Three layers of a prosthetic knee must be pinned in line at each side, and come apart again for service. Measured from the mid-plane outward, they are an aluminium front stop whose side is at 17.45 mm, a steel ear from 17.6 to 21 mm, and a plastic shin wall from about 22.3 to 26.5 mm. All have a 7 mm hole on one axis. In the front stop it is 3 mm deep and continues as an M5 thread to 8.5 mm. The worst step puts about 1.5 kN sideways between wall and ear. Clothing slides over the outside, so nothing may stand out there by more than 1 mm. The wearer's side gets wet at times; 2,000 a year.

A threaded shank would cut into the plastic, so a plain shoulder does the carrying. It is 6.94 mm in diameter and 11.75 mm long, and runs through wall and ear to seat on the bottom of the counterbore in the front stop. In the wall 1.5 kN bears on about 3.5 mm of it, or 62 MPa; across the shoulder the shear is 40 MPa.

There is no head. The outer end stops at 26.2 mm, about level with the wall, which curves across the hole, and has a 3 mm hexagon socket 2.5 mm deep. Without a head the screw can't squeeze the ear inward either: it tightens only against the front stop. A 3.9 mm relief lets the M5 thread run out before the shoulder, and 4.85 mm of thread engages.

I turn it from 42CrMo4 and coat it with black zinc flake, as mere blackening would soon rust in the wet. At 5 µm the coating adds 0.01 mm to the shoulder's diameter, which leaves it 0.05 mm of play in its 7 mm holes. Thread lock holds it, as there is little length to stretch.

CAD program (OpenSCAD, mm):

```openscad
// Stop screw with thread lock. Headless: its shoulder goes through shin wall and ear, and seats in the front stop.
// z = 0 is its outer end, 26.2 from the knee's mid-plane; its tip points to -z, toward that plane.

$fn = 96;

LEAD = 0.4;  // lead-in chamfers
WEB_X = 17.6;
SHOULDER_D = 7;
SHOULDER_PLAY = 0.06;
STOP_HALF = WEB_X - 0.15;
STOP_SCREW_X = 26.2;
STOP_SCREW_SEAT = 3;
WING_IN = 8.5;
eps = 0.01;

// A hole down from z = 0, with a drill point under its depth.
module drilled(d, depth) {
    tip = d / 2 / tan(59);
    rotate_extrude()
        polygon([[0, eps], [d / 2, eps], [d / 2, -depth], [0, -depth - tip]]);
}

module hexagon(flats) {
    circle(r = flats / sqrt(3), $fn = 6);
}

// A broached hexagon socket, with chip room under it.
module key_socket(flats, depth) {
    rotate(180 / $fn)  // keeps the drill's facet corners off the flats
        drilled(flats, depth + 0.3);
    translate([0, 0, -depth])
        linear_extrude(depth + eps)
            hexagon(flats);
}

SHANK_R = (SHOULDER_D - SHOULDER_PLAY) / 2;
STOP_SCREW_STEP = STOP_HALF - STOP_SCREW_SEAT - STOP_SCREW_X;
STOP_SCREW_TIP = WING_IN - STOP_SCREW_X;
STOP_SCREW_OUT = [
    [0, STOP_SCREW_TIP],
    [2, STOP_SCREW_TIP],
    [2.5, STOP_SCREW_TIP + 0.5],
    [2.5, STOP_SCREW_STEP - 1.1],
    [1.95, STOP_SCREW_STEP - 1.1],
    [1.95, STOP_SCREW_STEP],
    [SHANK_R - LEAD, STOP_SCREW_STEP],
    [SHANK_R, STOP_SCREW_STEP + LEAD],
    [SHANK_R, -LEAD],
    [SHANK_R - LEAD, 0],
    [0, 0]
];

module screw() {
    difference() {
        rotate_extrude()
            polygon(STOP_SCREW_OUT);
        key_socket(3, 2.5);
    }
}

screw();
```
